We need a compound gear for the middle of a toy's lift gearbox. All positions run along its fixed 2 mm steel pin, from the gearbox's split.

It is driven by a PA6 pinion with 10 teeth, module 0.6, shift +0.3, on an axis 15.6 mm away, with teeth from 7.8 to 11.8 mm. The reduction is 4.2:1. It drives a PA6 wheel with 37 teeth, module 0.8, shift −0.3, on an axis 19.2 mm away, with teeth from 3.6 to 7.4 mm and 30.6 mm over the tips. That reduction is 37:11.

One housing boss ends at 2.3 mm. Opposite, a 4.6 mm boss that steadies the pin reaches in to 10.7 mm from a wall at 12.5 mm. The worst torque is 0.12 N m, when the clutch beyond slips. Speed is about 100 rpm, in grease. Yearly number: 50,000.

With PA6 on both sides, acetal is the natural partner, and a two-step gear moulds in one shot.

The ratios and centre distances give 42 teeth of module 0.6 and 11 of module 0.8. The small pinion has a +0.3 shift to thicken its roots, and the large gear −0.3 to keep the centres. The pinion runs from 2.6 to 8.6 mm, past both edges of its partner. At 0.12 N m it carries 27 N over 3.8 mm, about 27 / (3.8 × 0.8 × 0.3) = 30 MPa. The large gear starts at 8.6 mm, 1.2 mm clear of the driven wheel, whose tips pass beneath it.

The housing's boss would hit a flat end face. A 5.4 mm recess, 1.4 mm deep, lets it in, so the pin is held close to the teeth. That leaves 0.3 mm of play at each end. The bore is 2.15 mm.

CAD program (build123d, mm):

```python
"""Second gear."""

from math import acos, copysign, cos, degrees, pi, radians, sin, tan
from build123d import *

PIN_DRAFT = 0.6
PLAY = 0.3  # between mouldings that move
BACKLASH, SHIFT = 0.2, 0.3  # in modules
GEAR_BORE = 2.15
CLUTCH_M = 0.8
SECOND_PINION_Z = 11
SECOND_M = 0.6
SECOND_Z = 42
CASE_IN = 12.5
PIN_SEAT = 10.7
GEAR_END = 11.8
CUT = Mode.SUBTRACT


def plane(axis, level):
    return {"x": Plane.YZ.offset(level), "y": Plane.XZ.offset(-level), "z": Plane.XY.offset(level)}[axis]


def polar(centre, radius, angle):
    return centre[0] + radius * cos(radians(angle)), centre[1] + radius * sin(radians(angle))


def cone(axis, spot, d, start, end, angle=PIN_DRAFT):
    base = plane(axis, start)
    way = Vector(*[copysign(axis == name, end - start) for name in "xyz"])
    foot, length = Plane(base.from_local_coords(spot), z_dir=way), abs(end - start)
    if not angle:
        return Solid.make_cylinder(d / 2, length, foot)
    return Solid.make_cone(d / 2, d / 2 - length * tan(radians(angle)), length, foot)


def bosses(axis, spots, d, start, end, angle=PIN_DRAFT, mode=Mode.ADD):
    add([cone(axis, spot, d, start, end, angle) for spot in spots], mode=mode)


def holes(axis, spots, d, start, end, angle=0):
    bosses(axis, spots, d, start, end, angle, CUT)


def teeth(module, count, shift=0.0):
    """An involute gear's outline, 20 degrees, with a tooth on +x."""
    pitch = module * count / 2
    base, tip, root = pitch * cos(radians(20)), pitch + module * (0.95 + shift), pitch - module * (1.25 - shift)
    involute = lambda r: tan(acos(min(base / r, 1))) - acos(min(base / r, 1))
    half = lambda r: degrees(module * (pi / 2 + 2 * shift * tan(radians(20)) - BACKLASH / 2) / (2 * pitch) + involute(pitch) - involute(r))
    foot = base if base > root + 0.05 else root
    flank = [(r, half(r)) for r in (foot, (foot + tip) / 2, tip)]
    edges = []
    for k in range(count):
        at = lambda r, a: polar((0, 0), r, 360 * k / count + a)
        for side in (-1, 1):
            edges.append(Edge.make_three_point_arc(*[at(r, side * a) for r, a in flank]))
            if foot > root:
                edges.append(Edge.make_line(at(root, side * half(foot)), at(foot, side * half(foot))))
        edges.append(Edge.make_line(at(tip, -half(tip)), at(tip, half(tip))))
        edges.append(Edge.make_line(at(root, half(foot)), at(root, 360 / count - half(foot))))
    return Face(Wire(edges))


def gear(module, count, z0, z1, shift=0.0):
    extrude(teeth(module, count, shift).moved(Pos(0, 0, z0)), z1 - z0, dir=(0, 0, 1))


with BuildPart() as second:
    gear(CLUTCH_M, SECOND_PINION_Z, 2.6, 8.6, SHIFT)
    gear(SECOND_M, SECOND_Z, 8.6, GEAR_END, -SHIFT)
    holes("z", [(0, 0)], GEAR_BORE, 2, CASE_IN)
    holes("z", [(0, 0)], 5.4, CASE_IN, PIN_SEAT - PLAY)  # room for the pin's seat on the cover

result = second.part
```
